- The electrical cage of a four-pole induction rotor: it carries the induced current through the sheets and joins it at both ends.
- Sheets: a stack 310 long, 188.8 across when ground, with 40 closed slots from radius 64 to 93.6, widening from 2.8 to 7.4 with rounded ends.
- Shaft: 88 across in front of the stack.
- Room in front of the stack: 23 mm, but only 16 between radius 79 and 89, where screw heads stand.
- Speed up to 4,500 rpm. The rotor is balanced at both ends after grinding, with washers of 8.4 bore, 21 outside, 4 thick and 9 g.
- Our die casters run A380 only, in walls up to about 7 mm.
- 2,000 a year; cost rules out joints made by hand.

Casting bars and end rings in one shot through the stack leaves no joints to braze. A380 is a poor conductor for this job, but it is the alloy the casters run, so the section has to make up for it. The bars fill their slots, 146 mm² each.

With 40 bars and four poles, a ring carries 1 / (2 sin 9°) = 3.2 times a bar's current. A ring 14 high from radius 48 to 94 has about 500 mm², 3.4 times a bar. Solid, it would be far too thick to cast, so four concentric grooves core it out to walls of about 6. They follow the current's path and don't cut across it.

Twelve pegs of 8 mm stand 8 above each ring at radius 61, clear of the screw heads. A washer riveted there corrects about 550 g mm. The four gate stubs on the rear ring end inside the rotor's diameter.

CAD program (CadQuery, mm):

```python
"""Rotor cage. As balanced: a peg at each end is riveted over its washer."""

import cadquery as cq

CORE_LENGTH = 310
BARS, BAR_FOOT, BAR_HEAD, BAR_FOOT_W, BAR_HEAD_W = 40, 64, 93.6, 2.8, 7.4
RING_INNER, RING_OUTER, RING_HEIGHT = 48, 94, 14
RING_BASE, RING_GROOVES, RING_GROOVE_W = 6, (56, 66, 76, 86), 4  # grooves along the current's way core the end rings out to a die casting's wall
CAGE_GATES, CAGE_GATE_W, CAGE_GATE_H = 4, 16, 6  # stubs on the rear ring's rim, trimmed inside the rotor's diameter
PEGS, PEG_R, PEG_D, PEG_HEIGHT, PEG_HEAD_D, PEG_HEAD = 12, 61, 8, 8, 10, 1.9  # on each end ring, for balancing washers
WEIGHT_BORE = 8.4
WEIGHT_THICK = 4


def revolved(points):
    """Half a section through (radius, station), revolved about Z."""
    return cq.Workplane("XZ").polyline(points).close().revolve(360, (0, 0, 0), (0, 1, 0))


def rotor_slot():
    """One closed, pear-shaped slot along +X."""
    foot, head = BAR_FOOT_W / 2, BAR_HEAD_W / 2
    return (
        cq.Sketch()
        .polygon([(BAR_FOOT, -foot), (BAR_HEAD, -head), (BAR_HEAD, head), (BAR_FOOT, foot), (BAR_FOOT, -foot)])
        .vertices("<X")
        .fillet(1.2)
        .reset()
        .vertices(">X")
        .fillet(3)
        .reset()
    )


RING_FACE = CORE_LENGTH / 2 + RING_HEIGHT
WEIGHT_SEATS = [cq.Plane(origin=(0, PEG_R, side * RING_FACE), xDir=(1, 0, 0), normal=(0, 0, side)) for side in (-1, 1)]


def cage_casting():
    """Bars and end rings with their balancing pegs, pressure die cast in one through the stack."""
    foot, half = CORE_LENGTH / 2, RING_GROOVE_W / 2
    ring = revolved([(RING_INNER, foot), (RING_OUTER, foot), (RING_OUTER - 0.4, RING_FACE), (RING_INNER + 0.6, RING_FACE)])
    for r in RING_GROOVES:  # the die leaves R 1 in their roots
        ring = ring.cut(revolved([(r - half + 0.25, foot + RING_BASE), (r + half - 0.25, foot + RING_BASE), (r + half + 0.25, RING_FACE), (r - half - 0.25, RING_FACE)]))

    peg = cq.Solid.makeCone(PEG_D / 2 + 0.3, PEG_D / 2 - 0.3, RING_HEIGHT - RING_BASE + PEG_HEIGHT)
    pegs = (
        cq.Workplane("XY", origin=(0, 0, foot + RING_BASE))
        .polarArray(PEG_R, 90, 360, PEGS)
        .eachpoint(lambda loc: peg.moved(loc), True)
    )
    ring = ring.union(pegs)

    gates = (
        cq.Workplane("XY", origin=(0, 0, foot))
        .polarArray(RING_OUTER + 0.05 - 3 / 2, 0, 360, CAGE_GATES)
        .rect(3, CAGE_GATE_W)
        .extrude(CAGE_GATE_H)
    )

    bar = cq.Workplane("XY", origin=(0, 0, -foot)).placeSketch(rotor_slot()).extrude(CORE_LENGTH).val()
    bars = cq.Workplane("XY").polarArray(0, 0, 360, BARS).eachpoint(lambda loc: bar.moved(loc), True)

    return ring.union(ring.mirror("XY")).union(gates).union(bars)


result = cage_casting()
for seat in WEIGHT_SEATS:
    result = (
        result.cut(cq.Workplane(seat).circle(PEG_D).extrude(PEG_HEIGHT))
        .union(cq.Workplane(seat).circle(WEIGHT_BORE / 2).extrude(WEIGHT_THICK))
        .union(cq.Workplane(seat).workplane(offset=WEIGHT_THICK).circle(PEG_HEAD_D / 2).extrude(PEG_HEAD))
    )
```
